Close the open top of an upright steel post, a hollow section of 110 × 240 mm with 3 mm walls and 5 mm outer corner radii. Two 5 mm cables lie across the closed top, over the 110 mm width, and bend down over its edge, where they must not chafe. The cap carries no other load and may not stand out beyond the post's sides. The post is painted mild steel and stands in a dry laboratory; two caps are needed a year.

This is a lid, but its edge is a cable support.

The outline repeats the post's: 110 × 240 mm with 5 mm corners, laser-cut from S235, so it welds to the post and takes the same paint. Nothing overhangs.

A raw laser edge would cut into the cables, so the top edge is rounded to 3 mm all round on the mill. That sets the thickness. At 8 mm, 5 mm of straight edge remains under the round, which leaves room for the weld to the 3 mm wall without running into the rounded part.

There are no holes; the post is closed for good.

CAD program (CadQuery, mm):

```python
"""Near post cap."""

import cadquery as cq

POST_W = 110
POST_R = 5
POST_CAP_T = 8
POST_CAP_EDGE = 3
NEAR_POST = (240, -30, 840)  # depth, middle, top

post = NEAR_POST

cap = (
    cq.Workplane("XY")
    .rect(POST_W, post[0])
    .extrude(POST_CAP_T)
    .edges("|Z")
    .fillet(POST_R)
    .faces(">Z")
    .edges()
    .fillet(POST_CAP_EDGE)
)

result = cap
```
